Please design the driver, the plate that lets a handle wind up a switch's spring and then lets the spring run ahead. Angles are anticlockwise from the cover's direction, seen from the handle, at OFF.

- It turns clockwise 72 degrees to ON with an 11.92 mm spindle. Two M5 screws from the handle's hub arrive 11 mm from the axis, at 14 and 194 degrees.
- It pushes a 10 mm cam pin, 36 mm from the axis at 172 degrees. Past dead centre the pin must be free to run 42 degrees ahead, in both directions.
- A fixed tab at 270 degrees, 16 mm wide and 3.04 mm thick, with its inner face 36 mm out, has to stop it at both ends.
- With the cover open, a 4.76 mm thick tooth locks it at OFF. The tooth points at the cover, 16 mm off the axis on the tab's side. Its tip stands 39 mm short of the axis, or 46.5 mm with the cover shut.

There is 5.06 mm of axial room, and a web 51 mm out. Hand torque reaches 130 N x 142 mm = 18.5 Nm. Yearly need: 3,000.

One flat plate can do the pushing, stopping and locking, because all three happen in the same plane. It is laser cut from 4.76 mm S355, which fills the axial room but for 0.3 mm. The two screw holes are then drilled and tapped M5, and the plate is zinc plated.

The pin runs in a curved slot 10.6 mm wide. Its ends push the pin, and its length gives the 42 degrees of free flight. Outside the slot 5.7 mm of metal remains.

A wide notch in the rim straddles the fixed tab, and its ends meet the tab's sides 72 degrees apart. At full hand torque the tab takes 18.5 Nm / 37.5 mm = 490 N. On 3.04 x 4.76 mm of contact that is 34 MPa.

The rim's radius is 47 mm. The withdrawn tooth clears it by 1.4 mm, and the advanced tooth enters a 6.8 mm wide notch by about 5 mm. A vee is also cut from the rim between slot and stop.

The part in CadQuery (millimetres):

```python
"""Driver."""

from math import cos, degrees, radians, sin
import cadquery as cq

BAR = 4.76
PLAY = 0.3
AXIS_X, AXIS_Y, HANDLE_OFF = 90, 102, 104
HUB_SCREWS = [(0, 11), (0, -11)]
SWING = 72
FLIGHT = 42
DEAD_CENTRE = 108
WIND_UP = 64
CAM_OFF = DEAD_CENTRE + WIND_UP
PIN_R = 36
DRIVER_R = 47
STOP_WIDTH = 16
PIN = 10
SPINDLE = 12
RETURN_LENGTH = 28
BOLT_Y = 86
BOLT_TRAVEL = 7.5
TOOTH_X = 43.5


def turned(points, angle):
    c, s = cos(radians(angle)), sin(radians(angle))
    return [(x * c - y * s, x * s + y * c) for x, y in points]


def outline(points, corner):
    return cq.Workplane("XY").polyline(points).close().extrude(BAR).edges("|Z").fillet(corner)


def tooth_way(play):
    """Where the cover bolt's tooth runs, about the handle's axis."""
    side = BAR / 2 + play
    x0, x1 = RETURN_LENGTH - 3, TOOTH_X + BOLT_TRAVEL + 1
    return (
        cq.Workplane("XY", origin=(-AXIS_X, BOLT_Y - AXIS_Y, 0))
        .moveTo((x0 + x1) / 2, 0)
        .rect(x1 - x0, 2 * side)
        .extrude(BAR)
    )


def pin_track(angle):
    """Curved slot whose ends let the cam pin run through the angle from OFF."""
    short = degrees(PLAY / PIN_R)
    start, end = CAM_OFF - angle + short, CAM_OFF - short
    middle = (start + end) / 2
    half = PIN / 2 + PLAY
    inner, outer = PIN_R - half, PIN_R + half

    def at(a, x, y=0):
        return turned([(x, y)], a)[0]

    return (
        cq.Workplane("XY")
        .moveTo(*at(start, outer))
        .threePointArc(at(middle, outer), at(end, outer))
        .threePointArc(at(end, PIN_R, half), at(end, inner))
        .threePointArc(at(middle, inner), at(start, inner))
        .threePointArc(at(start, PIN_R, -half), at(start, outer))
        .close()
        .extrude(BAR)
    )


side, root, beyond = STOP_WIDTH / 2, 3 - PIN_R, -2 * DRIVER_R
driver = (
    cq.Workplane("XY")
    .circle(DRIVER_R)
    .extrude(BAR)
    .cut(outline([(-side, root), (-side, beyond), *turned([(side, beyond), (side, root)], SWING)], 2))
    .cut(outline(turned([(20, 0), (50, -80), (50, 80)], 62), 3))
    .cut(pin_track(FLIGHT))
    .cut(tooth_way(1))
    .faces(">Z")
    .workplane(origin=(0, 0, 0))
    .hole(SPINDLE + 0.1)
    .faces(">Z")
    .workplane(origin=(0, 0, 0))
    .pushPoints(turned(HUB_SCREWS, HANDLE_OFF))
    .hole(5)
)

result = driver
```
